- Cradles a drone's camera and hangs below the deck on four rubber mounts. Carrier and camera together weigh about 20 g; 5,000 a year.
- Datum: the carrier's underside; x from the centre line, y forward from the drone's centre.
- Mounts at (±17.6, 66.1) and (±16.4, 40.8). Each has a neck 3 across that grips 2.5, with a button 4.9 across and 1.4 high below. The rubber bears at z 3.9.
- Camera: 20 wide, two M2 screws a side, 16 apart. It pivots at y 60.2, z 3, and tilts up 0 to 35°. The pivot screws are M2x4 and must enter by 2.
- Deck underside at z 8.7, open between x ±14.2 from y 45.8 forward.
- Canopy legs, x 12.9 to 15: their rear edge runs from y 69.2, z 10.2 to y 62.7, z 24.4.
- Strut corners at y 69.7, z 4.8.
- It must move about 1 mm every way without touching.

The loads are small; free movement and low mass decide the shape. I mould it in PA6, parted at the underside, with a slide on each side for the screw openings.

Two cheeks, 2.3 mm thick at the foot, stand 20.2 mm apart there, which leaves the camera 0.1 mm a side. Their draft of 0.6° a face makes that 1.9 mm of thickness and a gap of 0.3 mm a side at the upper screws, which pull the cheeks in. Each has a 2.2 mm pivot hole and an arc slot of 16 mm radius over 35°. A spot face leaves 2 mm under the pivot screw's head, so an M2x4 enters by 2 mm.

The cheeks rise through the deck's opening with about 1.8 mm beside them, and their front edges are raked back to keep 1 mm from the canopy's legs. A rear bar 7 mm high ties them together and stays 1.7 mm below the deck.

The base is 3.9 mm thick. Recesses 1.4 mm deep under the mounts leave the 2.5 mm that the necks grip and hide the buttons. Other pockets from below thin the base to 1.7 mm and keep the walls even.

CAD program (FreeCAD, mm):

```python
"""Camera carrier."""

import math

import FreeCAD as App
import Part
from FreeCAD import Vector

WHEELBASE = 128
ROTOR = WHEELBASE / 2 / math.sqrt(2)
QUADRANTS = [(1, 1), (-1, 1), (-1, -1), (1, -1)]
SIDES = (1, -1)
DRAFT = 1
PLATE_T = 2.5
CAMERA_W, CAMERA_SCREWS, CAMERA_TILT = 20, 16, 35  # 20 mm camera, 23.3 high, with two M2 a side 7 ahead of its back
M2_CLEAR = 2.2
HEAD_ROOM = 4.3
STRUT_X = 17.6
DAMPERS = [(STRUT_X, 66.1), (16.4, 40.8)]
DAMPER_NECK = 3
CARRIER_T = 3.9
CARRIER_BAR_H = 7
CHEEK_IN, CHEEK_T, CHEEK_DRAFT, PIVOT = CAMERA_W / 2 + 0.1, 2.3, 0.6, (60.2, 3)
PIVOT_SEAT_D, PIVOT_SEAT_T = 4, 2  # an M2x4 enters the camera by 2
CARRIER_HALF = [(0, 44.9), (CHEEK_IN, 44.9), (CHEEK_IN, 69.3), (19.4, 69.3), (21.2, 67.4), (21.2, 64.4), (19.4, 62.6), (19.4, 57, 3), (18, 50, 3), (18, 44.4), (20, 42.4), (20, 39.2), (18, 37.2), (0, 37.2)]
CHEEK = [(69.3, 0), (69.2, 5.6), (63, 21.6, 2.8), (56, 21.8, 16), (48.9, 18.8, 2.5), (48.3, CARRIER_BAR_H, 1), (43, CARRIER_BAR_H), (43, 0)]  # y and z; its front edge is raked clear of the canopy's leg
CARRIER_BAR = [(44.9, 0), (44.8, CARRIER_BAR_H), (41.6, CARRIER_BAR_H), (41.5, 0)]  # y and z
CARRIER_POCKETS = [[(-11.5, 43.3, 1), (11.5, 43.3, 1), (11.5, 38.8, 1), (-11.5, 38.8, 1)], [(12.2, 56, 1), (17.4, 56, 1), (16.4, 45, 1), (12.2, 45, 1)]]
CHIN_R, CHIN_OUT, CARRIER_SKIN = 3.8, 19.2, 1.7
BAR_NOTCH = (1.8, 1.1)  # width and height
BUTTON_D = 4.9


def outline(corners, inset=0):
    """A wire with these corners, each rounded by its radius, and all of it drawn in by the inset."""
    points = [Vector(c[0], c[1], 0) for c in corners]
    area = sum(a.cross(b).z for a, b in zip(points, points[1:] + points[:1]))
    arcs, ends = [], []
    for k, (p, corner) in enumerate(zip(points, corners)):
        back = (points[k - 1] - p).normalize()
        on = (points[(k + 1) % len(points)] - p).normalize()
        half = back.getAngle(on) / 2
        middle = (back + on).normalize()
        inward = inset if on.cross(back).z * area > 0 else -inset
        p = p + middle * (inward / math.sin(half))
        r = corner[2] - inward if len(corner) > 2 else 0
        a, b = (p + way * (r / math.tan(half)) for way in (back, on))
        arcs.append(Part.Arc(a, p + middle * (r / math.sin(half) - r), b).toShape() if r else None)
        ends.append((a, b))
    edges = []
    for k, arc in enumerate(arcs):
        if arc:
            edges.append(arc)
        edges.append(Part.LineSegment(ends[k][1], ends[(k + 1) % len(ends)][0]).toShape())
    return Part.Wire(edges)


def flipped(corners, u=1, v=1):
    """The same corners, mirrored where u or v is -1."""
    return [(u * c[0], v * c[1], *c[2:]) for c in corners]


def whole(half):
    """A right half and its mirror image as one outline."""
    return [c for c in half if c[0] or len(c) > 2] + flipped([c for c in half[::-1] if c[0]], -1)


def pair(*spots):
    """Places on the right side and their mirror images."""
    return [(side * x, y) for x, y in spots for side in SIDES]


def lean(height, angle=DRAFT):
    return height * math.tan(math.radians(angle))


def prism(corners, height, draft=DRAFT):
    """An outline at z = 0, drawn up and narrowing by the draft on its way."""
    top = outline(corners, lean(height, draft))
    top.translate(Vector(0, 0, height))
    return Part.makeLoft([outline(corners), top], True, True)


def across_x(corners, x0, x1):
    """A side profile (y, z), drawn from x0 to x1."""
    face = Part.Face(outline(corners))
    face.Placement = App.Placement(Vector(x0, 0, 0), App.Rotation(Vector(1, 1, 1), 120))
    return face.extrude(Vector(x1 - x0, 0, 0))


def both(shape):
    return [shape, shape.mirror(Vector(0, 0, 0), Vector(1, 0, 0))]


def tapered(x0, x1, z0, height=30, angle=DRAFT):
    """A slab from x0 to x1 at z0, which narrows upward; it drafts what is drawn across x."""
    slack = min(lean(height, angle), (x1 - x0) / 2 - 0.05)
    z1 = z0 + slack / lean(1, angle)
    corners = [(x0, z0), (x1, z0), (x1 - slack, z1), (x0 + slack, z1), (x0, z0)]
    profile = Part.makePolygon([Vector(x, -2 * ROTOR, z) for x, z in corners])
    return Part.Face(profile).extrude(Vector(0, 4 * ROTOR, 0))


def camera_holes():
    """Pivot hole with its spot face, and tilt slot, through the right cheek; the camera brings its own four screws."""
    x, (y, z) = CHEEK_IN - 0.5, PIVOT
    along = Vector(1, 0, 0)
    r = M2_CLEAR / 2

    def on_slot(angle, out=0, beyond=0):
        a = math.radians(angle)
        reach = CAMERA_SCREWS + out
        return Vector(x, y + reach * math.cos(a) - beyond * math.sin(a), z + reach * math.sin(a) + beyond * math.cos(a))

    start, middle, end = 90, 90 + CAMERA_TILT / 2, 90 + CAMERA_TILT
    slot = Part.Wire([
        Part.Arc(on_slot(start, r), on_slot(middle, r), on_slot(end, r)).toShape(),
        Part.Arc(on_slot(end, r), on_slot(end, 0, r), on_slot(end, -r)).toShape(),
        Part.Arc(on_slot(end, -r), on_slot(middle, -r), on_slot(start, -r)).toShape(),
        Part.Arc(on_slot(start, -r), on_slot(start, 0, -r), on_slot(start, r)).toShape(),
    ])
    pivot = Part.makeCylinder(r, CHEEK_T + 1, Vector(x, y, z), along)
    spot = Part.makeCylinder(PIVOT_SEAT_D / 2, 1, Vector(CHEEK_IN + PIVOT_SEAT_T, y, z), along)
    return [pivot, Part.Face(slot).extrude(along * (CHEEK_T + 1)), spot]


def carrier_pockets():
    """What is cored from below: room for the dampers' buttons, the bar's notch, and pockets that keep the walls even."""
    pockets = [CARRIER_POCKETS[0], CARRIER_POCKETS[1], flipped(CARRIER_POCKETS[1], -1)]
    button_r, button_h = (BUTTON_D + 0.4) / 2, CARRIER_T - PLATE_T
    buttons = [Part.makeCone(button_r, button_r - lean(button_h), button_h, Vector(*at, 0)) for at in pair(*DAMPERS)]
    notch = prism([(sx * BAR_NOTCH[0] / 2, CARRIER_BAR[0][0] - 1 + sy * 1.2) for sx, sy in QUADRANTS], BAR_NOTCH[1])
    return [*(prism(pocket, CARRIER_T - CARRIER_SKIN) for pocket in pockets), *buttons, notch]


def make_camera_carrier():
    inner, outer = CHEEK_IN, CHEEK_IN + CHEEK_T
    y, z = PIVOT
    cheek = across_x(CHEEK, inner - 1, outer + 1).common(tapered(inner, outer, 0, angle=CHEEK_DRAFT))
    chin = Part.makeCylinder(CHIN_R, CHIN_OUT - inner, Vector(inner, y, z), Vector(1, 0, 0))
    chin = chin.common(Part.makeBox(2 * CHIN_OUT, 2 * CHIN_R, CHIN_R, Vector(0, y - CHIN_R, -CHIN_R)))
    scallop = [(y - HEAD_ROOM / 2, z - HEAD_ROOM / 2, HEAD_ROOM / 2 - 0.1), (y + HEAD_ROOM / 2, z - HEAD_ROOM / 2, HEAD_ROOM / 2 - 0.1), (y + HEAD_ROOM / 2 + 0.2, 2 * CARRIER_T), (y - HEAD_ROOM / 2 - 0.2, 2 * CARRIER_T)]
    carrier = prism(whole(CARRIER_HALF), CARRIER_T, CHEEK_DRAFT)
    carrier = carrier.cut(both(across_x(scallop, inner + 1, 2 * inner + CHEEK_T)))
    carrier = carrier.fuse(both(cheek) + both(chin)).removeSplitter()
    carrier = carrier.fuse(across_x(CARRIER_BAR, -inner - 1, inner + 1)).removeSplitter()
    carrier = carrier.cut(carrier_pockets())
    carrier = carrier.cut([Part.makeCylinder(DAMPER_NECK / 2, CARRIER_T, Vector(*at, 0)) for at in pair(*DAMPERS)])
    carrier = carrier.cut([hole for right in camera_holes() for hole in both(right)])
    return carrier.removeSplitter()


result = make_camera_carrier()
Part.show(result)
```
